- Closes the battery opening in a small humanoid's chest. Students open it between lessons, with no tools.
- Datum: the trunk's mid-plane and vertical axis; heights from the hip axis.
- Opening: 68.8 wide, 84.8 high, corner radius 5.4, centred 105 up.
- The closed hatch continues the chest's curved face, which lies 73 mm ahead of the axis at height 80, 77 at 105 and 78 at 135, in a 2 mm wall.
- Four steel screw heads, 5.5 mm across, face forward behind the opening at x ±28, heights 89 and 133. Their faces are 60 mm ahead of the axis.
- The chest's edge has a 24 mm wide finger scoop under the opening.
- The battery's plug and pull loop reach 70 mm ahead; its leads reach 73 mm near x −31, height 118.
- It carries no load but must stay on while the robot walks. White, visible. 100 a year.

Opening without tools rules out screws, and a clip would wear with use every lesson. The four steel screw heads are already there, so four magnets, 6 × 3 mm, hold on them.

The chest's face is some 15 mm ahead of those heads. Four bosses, 9.4 mm across, reach back from the skin and carry the magnets in 6.3 mm pockets, flush with their ends. Boss and screw head then meet at 60 mm, which also sets the hatch's depth.

The panel is 2 mm thick, follows the chest's curve, and measures 67.2 × 83.2 mm. That leaves 0.8 mm all round, before paint. Its inside stays clear of the plug and loop at 70 mm.

A notch 24 mm wide and about 5 mm high in the lower edge meets the chest's scoop, so a fingertip gets behind it.

It is sintered in PA12 and painted; curved skin and bosses come out in one piece without a mould.

The part in CadQuery (millimetres):

```python
"""Battery hatch."""

import math
import cadquery as cq

WALL, SEAM = 2, 0.4                       # printed covers
DECK_Z = 62
DECK_T = 3
POST = 8
POST_X, POST_Y = 28, 50
POST_Z = DECK_Z + DECK_T
SHELL_HOLES = (24, 68)
SHELL_SCREWS = [(x, POST_Z + h) for x in (POST_X, -POST_X) for h in SHELL_HOLES]
HATCH = (68, 84)
HATCH_Z = 105
TORSO_ROWS = ((56, 66, 60, 2.6), (64, 76, 67, 2.6), (80, 86, 73, 2.6), (105, 93, 77, 2.6), (135, 96, 78, 2.6), (165, 96, 75.5, 2.7),
              (195, 93.5, 69, 2.8), (220, 87, 60, 2.8), (236, 75, 51, 2.6), (246, 57, 43, 2.3), (250, 38, 36, 2))


def oval(a, b, n, z):
    """A section between ellipse and rectangle."""
    ways = [(math.cos(t), math.sin(t)) for t in (math.radians(50 + 10 * k) for k in range(36))]
    reach = [(abs(c) ** n + abs(s) ** n) ** (-1 / n) for c, s in ways]
    points = [(a * r * c, b * r * s) for r, (c, s) in zip(reach, ways)]
    return (
        cq.Workplane("XY", origin=(0, 0, z))
        .spline(points, periodic=True, parameters=list(range(37)), makeWire=True)
        .val()
    )


def even(rows, count=22):
    """Rows at even steps, on curves through the given ones that never overshoot them."""
    steps = [math.hypot(b[0] - a[0], max(abs(b[1] - a[1]), abs(b[2] - a[2]))) for a, b in zip(rows, rows[1:])]
    rates = [[(v - u) / h for u, v in zip(a, b)] for a, b, h in zip(rows, rows[1:], steps)]
    slopes = [rates[0], *([2 * p * q / (p + q) if p * q > 0 else 0 for p, q in zip(a, b)] for a, b in zip(rates, rates[1:])), rates[-1]]
    out = []
    for i in range(count):
        s, k = i * sum(steps) / (count - 1), 0
        while k < len(steps) - 1 and s > steps[k]:
            s, k = s - steps[k], k + 1
        t, h = s / steps[k], steps[k]
        out.append([(1 + 2 * t) * (1 - t) ** 2 * a + t * (1 - t) ** 2 * h * p + t * t * (3 - 2 * t) * b + t * t * (t - 1) * h * q
                    for a, b, p, q in zip(rows[k], rows[k + 1], slopes[k], slopes[k + 1])])
    return out


def skin(rows, wall=0):
    """A smooth body through the rows; with a wall, the room inside it, which runs out past both ends."""
    rows, sections = even(rows), []
    for k, (h, a, b, n) in enumerate(rows):
        before, after = rows[max(k - 1, 0)], rows[min(k + 1, len(rows) - 1)]
        a, b = (half - min(wall * math.hypot(1, (after[i] - before[i]) / (after[0] - before[0])), 0.7 * half) for i, half in ((1, a), (2, b)))
        h += 0.02 * wall * ((k == len(rows) - 1) - (k == 0))
        sections.append(oval(a, b, n, h))
    return cq.Workplane(obj=cq.Solid.makeLoft(sections))


BATTERY_Y = -POST_Y - POST / 2
MAGNET_Y = BATTERY_Y - 6

hatch_outline = (
    cq.Workplane("XZ", origin=(0, 0, HATCH_Z))
    .rect(HATCH[0] - 2 * SEAM, HATCH[1] - 2 * SEAM)
    .extrude(100)
    .edges("|Y")
    .fillet(5 - SEAM)
)

# on the belly's underside
seam = HATCH_Z - HATCH[1] / 2
finger_notch = (
    cq.Workplane("XZ", origin=(0, 0, seam + 0.5))
    .rect(24, 10)
    .extrude(100)
    .edges("|Y")
    .fillet(3)
)

# its magnets hold on the heads of the chest's screws
screws = cq.Workplane("XZ", origin=(0, MAGNET_Y, 0)).pushPoints(SHELL_SCREWS)
bosses = screws.circle(9.4 / 2).extrude(90 + MAGNET_Y)
magnets = (
    cq.Workplane("XZ", origin=(0, MAGNET_Y, 0))
    .pushPoints(SHELL_SCREWS)
    .circle(6.3 / 2)
    .extrude(3)
)

hatch = (
    hatch_outline
    .intersect(skin(TORSO_ROWS))
    .cut(skin(TORSO_ROWS, WALL))
    .union(bosses.intersect(skin(TORSO_ROWS, WALL / 2)))  # as far as the middle of the shell's wall
    .cut(magnets)
    .cut(finger_notch)
)

result = hatch
```
